We need a housing for the circuit board that reads a robot's six position sensors. It rides on the robot's turning column, in wood dust, and has to meet IP54.

The board measures 100 × 150 × 1.6, with 3.2 holes at ±45 and ±70 from its middle. Its plugs and the bend of their leads need 60 of free height above it. The cable screens are bonded to the housing through the board's screws, so it must conduct.

It is screwed to an upright steel plate with M6 threads at ±25 across and ±88 along, from the same middle. It must come off with the board in place. The plate ends 75 from that middle on the side away from the column.

Leads enter on the side facing the column, through two split grommets. Each fits a 32 hole in a 6 mm wall and has a 38 collar. A flat sheet lid closes the front. Quantity: 300 a year.

A casting gives walls, floor and screw bosses in one tight, conducting piece, with no seams between them to seal. At 300 a year a sand pattern in A356 suits it. Floor, rim, bosses and holes are then milled.

Straight walls and columns, 80 to 90 high, would tear the sand as the pattern is drawn, so they have 2 degrees of draft, and so do the bosses. The walls lean outward to the rim, inside and out alike, which keeps them 6 thick and the rim 140 × 210; the back is 3 smaller on each side. The columns are 18 at the rim and widen to 24 at the floor, still clear of the board and the fixing screws. The grommet holes are drilled square to the leaning wall, so that the collars lie flat on it; drilled parallel to the back, they would leave a collar 1.3 off the wall at one edge.

The outside is 140 × 210 at the rim, which stays 5 inside the plate's edge. The walls are 6 thick, as the grommets need. The floor is 10, so that the fixing screws can have spot faces 2 deep and still clamp 8 of metal. Their heads sit 8 beyond the board's ends, where a key reaches them with the board fitted.

Four bosses lift the board to 16 above the back. They are milled bright, so the M3 screws bond the screens. At 90 high the box leaves 72 above the board. The grommet holes, centred at 68, keep their collars 3 below the rim.

Four 18 mm columns in the corners take the lid's M4 screws. They stand outside the board's outline.

Four screws don't press a bare sheet tight all along the rim, so a bead of liquid sealant goes under the lid. Another goes round the edge of the back, against the plate, as the fixing holes and the M3 threads run right through the floor. Without both beads the box doesn't meet IP54.

The part in build123d (millimetres):

```python
"""Resolver box."""

import math
from typing import NamedTuple
from build123d import *

X, Y, Z = Vector(1, 0, 0), Vector(0, 1, 0), Vector(0, 0, 1)
CUT = Mode.SUBTRACT
PITCH = {3: 0.5, 4: 0.7, 5: 0.8, 6: 1, 8: 1.25, 10: 1.5, 12: 1.75, 14: 1.5, 16: 2, 20: 2.5, 22: 1.5, 24: 3, 64: 2}
CLEARANCE = {3: 3.4, 4: 4.5, 5: 5.5, 6: 6.6, 8: 9, 10: 11, 12: 13.5, 16: 17.5, 20: 22}
COUNTERBORE = {4: 8, 5: 10, 6: 11, 8: 15, 10: 18, 12: 20, 16: 26, 20: 36}
DRILL_POINT = 140
DRAFT = 2
STOCK = 4
LEAD_IN = 0.5
PILOT_RAMP = (2, 30)


class Holes(NamedTuple):
    """Like holes that start at points of a face which looks toward out."""
    points: list
    out: Vector
    d: float
    depth: float
    thread: bool = False
    through: bool = True
    sink: tuple = (0, 0)  # counterbore: diameter, depth
    reamed: bool = False


class Seat(NamedTuple):
    """A stepped bore, widest first, as (diameter, depth). A depth of 0 is a faced ring."""
    at: tuple
    out: Vector
    steps: list
    sealed: float = 0  # the diameter that an O-ring enters


class Flat(NamedTuple):
    """A faced pad or a pocket's floor between two opposite corners."""
    a: tuple
    b: tuple
    out: Vector
    height: float = 2 * STOCK


class Slot(NamedTuple):
    """A round-ended slot between the centres a and b."""
    a: tuple
    b: tuple
    out: Vector
    width: float
    depth: float


def facing(at, out):
    """The plane through a point that looks toward out."""
    return Plane(at, x_dir=X if abs(out.X) < 0.01 else Y if abs(out.Y) < 0.01 else Z, z_dir=out)


def on(at, out, turn=0):
    return facing(at, out).location * Rot(0, 0, turn)


def grid(xs, ys, zs):
    return [Vector(x, y, z) for x in xs for y in ys for z in zs]


def both(size, middle=0):
    return [middle - size, middle + size]


def rectangle(x0, x1, y0, y1, r=0):
    return [(x0, y0, r), (x1, y0, r), (x1, y1, r), (x0, y1, r)]


def point(place, *p):
    return (place * Pos(Vector(*p))).position


def tapped(points, out, size, depth, through=False):
    return Holes(points, out, size, depth, True, through)


def cleared(points, out, size, depth, sunk=0):
    return Holes(points, out, CLEARANCE[size], depth, sink=(COUNTERBORE[size], sunk) if sunk else (0, 0))


def exits(holes, *places):
    """Where through holes come out, on the piece that carries their piece at these places."""
    return [point(place, p - holes.out * holes.depth) for place in places or [Pos()] for p in holes.points]


def lean(height):
    """How far a drafted side leans over this height."""
    return height * math.tan(math.radians(DRAFT))


BOX_SIZE, BOX_WALL = (70, 105, 90), 6
BOX_FEET = cleared(grid(both(25), both(88), [10]), Z, 6, 10, 2)
LID_HOLES = cleared(grid(both(59), both(94), [3]), Z, 4, 3)
BOARD_SIZE, BOARD_Z = (100, 150, 1.6), 16
BOARD_HOLES = Holes(grid(both(45), both(70), [BOARD_SIZE[2]]), Z, 3.2, BOARD_SIZE[2])
GROMMET_OUT = X.rotate(Axis.Y, DRAFT)  # square to the leaning wall
GROMMET_HOLE, GROMMET_PLACES = 32, [on((BOX_SIZE[0] - lean(BOX_SIZE[2] - 68), y, 68), GROMMET_OUT) for y in both(40)]
BOX_CUTS = [Flat((-78, -113, 0), (78, 113, 0), -Z), Flat((-78, -113, BOX_SIZE[2]), (78, 113, BOX_SIZE[2]), Z),
            *[Seat((p.X, p.Y, BOARD_Z), Z, [(22, 0)]) for p in BOARD_HOLES.points], BOX_FEET,
            tapped(exits(BOARD_HOLES, Pos(0, 0, BOARD_Z)), Z, 3, BOARD_Z, True), tapped(exits(LID_HOLES, Pos(0, 0, BOX_SIZE[2])), Z, 4, 12),
            Holes([p.position + GROMMET_OUT for p in GROMMET_PLACES], GROMMET_OUT, GROMMET_HOLE, BOX_WALL + 2)]  # from 1 outside the wall to 1 inside


def rounded(corners):
    """A closed outline as (start, middle, end) of each corner's arc; a sharp corner has no middle."""
    flat, arcs = [Vector(c[0], c[1]) for c in corners], []
    for k, corner in enumerate(corners):
        here, r = flat[k], corner[2] if len(corner) > 2 else 0
        if not r:
            arcs.append((here, None, here))
            continue
        back, ahead = (flat[k - 1] - here).normalized(), (flat[(k + 1) % len(flat)] - here).normalized()
        half = math.acos(back.dot(ahead)) / 2
        leg = r / math.tan(half)
        arcs.append((here + back * leg, here + (back + ahead).normalized() * (r / math.sin(half) - r), here + ahead * leg))
    return arcs


def outline(corners):
    arcs, edges = rounded(corners), []
    for (start, middle, end), (following, _, _) in zip(arcs, arcs[1:] + arcs[:1]):
        if middle is not None:
            edges.append(Edge.make_three_point_arc(start, middle, end))
        if (following - end).length > 1e-6:
            edges.append(Edge.make_line(end, following))
    return Face(Wire(edges))


def revolved(profile):
    return Solid.revolve(Plane.XZ * outline(profile), 360, Axis.Z)


def flared(x, y, r, start, end):
    """A rounded box that widens upward by the draft; x, y (half its sides) and r are those at the rim."""
    loft([Pos(0, 0, z) * outline(rectangle(*both(x - k), *both(y - k), r - k))
          for z, k in ((z, lean(BOX_SIZE[2] - z)) for z in (start, end))], ruled=True)


def post(d, top, end, p):
    """Leave a post standing in a room: d wide at the height top, and wider below by the draft."""
    add(Pos(p.X, p.Y, 0) * revolved([(0, 0), (d / 2 + lean(top), 0), (d / 2 + lean(top - end), end), (0, end)]), mode=CUT)


def hole_profile(h):
    sink_d, sunk = h.sink
    profile = [(0, 1), (sink_d / 2, 1), (sink_d / 2, -sunk), (h.d / 2, -sunk)] if sunk else [(0, 0), (h.d / 2, 0)]
    if h.through:
        return profile + [(h.d / 2, -h.depth), (0, -h.depth)]
    core, end = (h.d - PITCH[h.d], h.depth + 2 * PITCH[h.d]) if h.thread else (h.d, h.depth)
    tip = end + core / 2 / math.tan(math.radians(DRILL_POINT / 2))
    return profile + [(h.d / 2, -h.depth), (core / 2, -h.depth), (core / 2, -end), (0, -tip)]


def seat_profile(seat, above=40):
    profile, top = [(0, above)], above
    for d, depth in seat.steps:
        deep, angle = PILOT_RAMP if d == seat.sealed else (LEAD_IN, 45)
        profile += [(d / 2, top)] if top == above else [(d / 2 + deep * math.tan(math.radians(angle)), top), (d / 2, top - deep)]
        profile.append((d / 2, top := -depth))
    return profile + [(0, top)]


def cutters(cut):
    """The solids that a faced pad, a seat, a slot or a set of holes takes away."""
    if isinstance(cut, Holes):
        drill = revolved(hole_profile(cut))
        return [on(p, cut.out) * drill for p in cut.points]
    if isinstance(cut, Seat):
        return [on(cut.at, cut.out, 7) * revolved(seat_profile(cut))]
    if isinstance(cut, Flat):
        plane = facing(cut.a, cut.out)
        far = plane.to_local_coords(Vector(cut.b))
        return [Solid.extrude(plane * outline(rectangle(0, far.X, 0, far.Y, 10)), cut.out * cut.height)]
    run, r = Vector(cut.b) - Vector(cut.a), cut.width / 2
    return [Solid.extrude(Plane(cut.a, x_dir=run, z_dir=cut.out) * outline(rectangle(-r, run.length + r, -r, r, r)), cut.out * -cut.depth)]


def machine(*cuts):
    for kind in (Flat, Seat, Slot, Holes):
        if solids := [solid for cut in cuts if isinstance(cut, kind) for solid in cutters(cut)]:
            add(solids, mode=CUT)


def box_skin():
    x, y, height = BOX_SIZE
    with BuildPart() as part:
        flared(x, y, 12, -2, height + 2)
    return part.part


def box_rooms():
    x, y, height = BOX_SIZE
    with BuildPart() as part:
        flared(x - BOX_WALL, y - BOX_WALL, 10, 10, height + 20)
        fillet(part.faces().sort_by(Axis.Z)[0].edges(), 4)
        for p in LID_HOLES.points:
            post(18, height, height + 20, p)
        for p in BOARD_HOLES.points:
            post(9, BOARD_Z, BOARD_Z + 2, p)
    return part.part


skin = box_skin()
rooms = box_rooms()
cuts = BOX_CUTS

with BuildPart() as part:
    add(skin)
    add(rooms, mode=CUT)
    machine(*cuts)

result = part.part
```
